Design the pressure tube for a small swimming robot that works at 20 m, 0.2 MPa outside and air inside. Two flanged plugs close it; their 100 mm shoulders stand 237 mm apart. Each plug enters 22 mm, is 91.6 mm across, and carries two O-rings of 3 mm cord on an 87.2 mm root, in grooves 5 to 9 and 13 to 17 mm from the shoulder. The rings should be squeezed by a fifth and must survive repeated opening. A tray 88.4 mm across passes through, light strips inside must be seen from both sides, and a hand magnet outside works a switch inside. The surrounding shell leaves a 101.4 mm bore. We need 30 a year.

The lights decide the material: clear cast acrylic, where aluminium would hide them. I take stock tube of 100 mm with a 5 mm wall, flush with the shoulders. Its 90 mm bore passes the tray with 0.8 mm a side.

Cast tube is not round enough for O-rings, so both ends are bored true on the lathe. A fifth off 3 mm cord leaves 2.4 mm, and 87.2 + 4.8 gives a 92 mm bore. It runs 23 mm deep, past the plug's end, then tapers back to 90. At each mouth a lead-in 2 mm long opens the radius by 0.8 mm, so the rings are pressed in gradually instead of being cut by an edge.

The wall under the seals is 4 mm, with a hoop stress of 0.2 × 50 / 4 = 2.5 MPa. With a modulus of 3 GPa, even an endless tube of 5 mm wall would buckle only near 1 MPa, five times the load.

CAD program (OpenSCAD, mm):

```openscad
// Fish tube.

$fn = 192;

// cast tube is bored true where the O-rings seal, and led in (long, deep)
TUBE_WALL = 5;
LAND_WALL = 4;
TUBE_LEAD = [2, 0.8];
COLLAR_T = 14;
NOSE_END = 23;
TAIL_START = 288;
FISH_D = 100;
FISH_SPIGOT = 22;
FISH_TUBE_L = TAIL_START - NOSE_END - 2 * COLLAR_T;

// Radius and depth of the bore at a tube's end: the O-rings' lead-in and their land.
function tube_mouth(d, spigot) =
    let (land = d / 2 - LAND_WALL, long = TUBE_LEAD[0], deep = TUBE_LEAD[1])
    [
        [land + deep, 0],
        [land, long],
        [land, spigot + 1],
        [d / 2 - TUBE_WALL, spigot + 1 + long]
    ];

// Revolves a profile of (radius, z) about z.
module spun(profile) {
    rotate_extrude()
        polygon(profile);
}

module tube_features(d, length, mouth) {
    spun([
        [d / 2, 0],
        [d / 2, length],
        for (p = mouth) [p[0], length - p[1]],
        for (i = [len(mouth) - 1 : -1 : 0]) mouth[i]
    ]);
}

tube_features(FISH_D, FISH_TUBE_L, tube_mouth(FISH_D, FISH_SPIGOT));
```
